The beam is the face of a sprung bumper on a driverless vehicle. It should cover heights from 250 to 650 mm above the ground across the vehicle's front.

Datum: the middle of its front, 455 mm up. Two sprung rods hold it 450 mm either side, each through a rubber mount 100 mm across with an M16 thread. A rubber contact edge, 2,060 mm long, lies along the front 193 mm below the datum. It takes M6 screws from behind at a pitch of 480 mm, and its lead leaves 60 mm to one side of the middle. Wings of 5 mm sheet continue the face from 1,030 mm either side, turned back by 45°. Two flat ribs at each end, 15 and 155 mm below the datum, are welded to the back of the beam and tie the wing to it.

Pressed fully in, the beam has 80 mm of room behind its front face. The two springs then push with 6.5 kN together, and the obstacle may stand exactly between them. Quantity: 120 a year, outdoors.

An obstacle in the middle bends the beam between its rods: 3.25 kN × 450 mm = 1.46 kNm. A flat 5 mm sheet, 450 high, would see about 780 MPa. With 70 mm lips along its top and bottom the same sheet becomes a channel and sees about 100 MPa, which mild steel carries. The lips also stay inside the 80 mm of room.

It is laser-cut and bent twice, with an inner radius of 8 mm, and covers 230 to 680 mm above the ground. Its length of 2,060 matches the contact edge and ends where the wings begin.

All holes are cut with the outline: two of 17.5 mm for the rod mounts, five of 6.6 for the contact edge and one of 10 for its lead. The edge's screws go in from the open back, so the front carries only the heads of the mounts' two M16 bolts, 10 mm proud. Mild steel bends without trouble and welds well to the wings' ribs.

CAD program (FreeCAD, mm):

```python
"""Bumper beam, about the middle of its front: X along the beam, Y up, Z forward."""

import math
import FreeCAD as App
import Part
from FreeCAD import Vector


def grid(xs, ys):
    return [(x, y) for x in xs for y in ys]


def row(count, pitch, y):
    return [(pitch * (k - (count - 1) / 2), y) for k in range(count)]


def both(size):
    return (-size, size)


CLEAR = {3: 3.2, 4: 4.5, 6: 6.6, 8: 9, 10: 11, 12: 13.5, 16: 17.5, 20: 22, 24: 25}
BUMPER_Y = 1030
BUMPER_Z = 455
BUMPER_H = 450
BUMPER_LIP = 70
BUMPER_T = 5
BUMPER_BEND = 8
EDGE_Z = 262
EDGE_LEAD_Y = 60
BEAM_EDGE_SCREWS = row(5, 480, 0)
ROD_Y = 450


def drill(shape, d, places, start, depth):
    """Holes along Z from the height start; a negative depth goes down."""
    base = min(start, start + depth)
    return shape.cut([Part.makeCylinder(d / 2, abs(depth), Vector(x, y, base)) for x, y in places])


def contour(x, half, top, bottom, radius):
    """One side of the bent sheet, from lip to lip, in the YZ plane at x."""
    c = radius * (1 - math.sqrt(0.5))
    a = Vector(x, -half, bottom)
    b = Vector(x, -half, top - radius)
    b_mid = Vector(x, -half + c, top - c)
    b_end = Vector(x, -half + radius, top)
    d = Vector(x, half - radius, top)
    d_mid = Vector(x, half - c, top - c)
    d_end = Vector(x, half, top - radius)
    e = Vector(x, half, bottom)
    return [
        Part.LineSegment(a, b).toShape(),
        Part.Arc(b, b_mid, b_end).toShape(),
        Part.LineSegment(b_end, d).toShape(),
        Part.Arc(d, d_mid, d_end).toShape(),
        Part.LineSegment(d_end, e).toShape(),
    ]


def folded(x, height, lip, thick, radius):
    """Section of a bent sheet; height and lip are its outer sizes, radius is the inner one."""
    half = height / 2
    edges = contour(x, half, 0, -lip, radius + thick)
    edges += contour(x, half - thick, -thick, -lip, radius)
    for side in (-1, 1):
        edges.append(Part.makeLine(Vector(x, side * half, -lip), Vector(x, side * (half - thick), -lip)))
    return Part.Face(Part.Wire(Part.sortEdges(edges)[0]))


section = folded(-BUMPER_Y, BUMPER_H, BUMPER_LIP, BUMPER_T, BUMPER_BEND)
p = section.extrude(Vector(2 * BUMPER_Y, 0, 0))
p = drill(p, CLEAR[16], grid(both(ROD_Y), (0,)), 0, -BUMPER_T)
p = drill(p, CLEAR[6], [(x, EDGE_Z - BUMPER_Z) for x, _ in BEAM_EDGE_SCREWS], 0, -BUMPER_T)
p = drill(p, 10, [(-EDGE_LEAD_Y, EDGE_Z - BUMPER_Z)], 0, -BUMPER_T)

result = p
Part.show(result)
```
